A rubber gasket separates the transformer's cover from its tank. We want a definite metal link between them, so that both stay at earth potential. It carries no working current.

The link goes at one of the M10 cover bolts, on an end of the tank. Measure from that bolt's axis and from the cover's upper face. The cover is 6 mm thick, the squeezed gasket takes 4 mm (5 mm before the bolts are drawn up) and the frame's flange 5 mm, so the flange's underside is at -15 mm. The edges of cover and flange lie 20.75 mm outward from the axis. Under the flange, the frame's upright leg begins 14.25 mm inward.

The other cover bolts have 2 mm washers under head and nut. This one should use the same 30 mm bolt. It is fitted after the cover is on, and stays out in the weather. 600 a year.

One bolt can clamp both ends of the link if it wraps round the edge. The strap is a U of 2 mm copper, 30 mm wide, with 15 mm between its legs: exactly cover, gasket and flange. Over the unsqueezed gasket the edge measures 16 mm, so this bolt comes last: once its neighbours have drawn the cover down, the strap is pushed on from outside, and the bolt then passes through an 11 mm hole in each leg.

The copper is as thick as the washers it replaces under head and nut, so the standard bolt fits. The legs reach 12 mm inward from the bolt, which leaves 2.25 mm to the frame's upright leg. The back stands 3 mm off the edges, so a cover that sits slightly to one side does not push it.

Copper conducts well and bends easily. Tin protects it against the steel in wet weather. The blank is laser-cut with both holes and formed over a mandrel.

Beside a hole 38 mm² remains. That suits bonding, not a full low-voltage fault. The faces under its legs must be free of paint.

CAD program (build123d, mm):

```python
"""Bonding strap. Wraps the cover's edge under one bolt and its nut"""

from build123d import *

tank_length = 1222
wall_t = 1.75
wall_height, wall_rim, wall_z = 940, 7, 177
skin_y = tank_length / 2 + wall_t
wall_top = wall_z + wall_height
fin_top = wall_top - wall_rim
frame_leg, frame_flange, frame_t = 56, 40, 5
frame_top = fin_top + frame_leg
gasket_stop = 4
cover_t = 6
cover_under = frame_top + gasket_stop
cover_top = cover_under + cover_t
cover_length = 2 * (skin_y + frame_flange)
bolt_y = 632
strap_width, strap_t = 30, 2
clearance = {8: 9, 10: 11, 12: 13.5, 16: 17.5, 30: 31}


def outline(corners, plane=Plane.XZ):
    """A closed outline through (u, v) corners; a third number rounds that corner."""
    with BuildSketch(plane) as sketch:
        with BuildLine():
            Polyline(*[c[:2] for c in corners], close=True)
        make_face()
        for u, v, radius in (c for c in corners if len(c) == 3):
            fillet(sketch.vertices().sort_by_distance((u, v, 0))[0], radius)
    return sketch.sketch


def bent_section(path, t, radius, plane=Plane.XZ):
    """The edge view of sheet t thick, bent along a middle line with this inner radius."""
    points = [Vector(p) for p in path]
    ways = [(b - a).normalized() for a, b in zip(points, points[1:])]
    sides = {1: [], -1: []}
    for point, before, after in zip(points, ways[:1] + ways, ways + ways[-1:]):
        mitre = Vector(0, 0, 1).cross(before + after) / (1 + before.dot(after))
        turn = before.cross(after).Z
        for side, corners in sides.items():
            corner = point + mitre * side * t / 2
            corners.append((corner.X, corner.Y, radius + t * (turn * side < 0)) if turn else (corner.X, corner.Y))
    return outline(sides[-1] + sides[1][::-1], plane)


edge, low = cover_length / 2 - bolt_y + 4, frame_top - frame_t - cover_top - strap_t / 2
with BuildPart() as strap:
    extrude(bent_section([(-12, strap_t / 2), (edge, strap_t / 2), (edge, low), (-12, low)], strap_t, strap_t, Plane.YZ), strap_width / 2, both=True)
    Hole(clearance[10] / 2)

result = strap.part
```
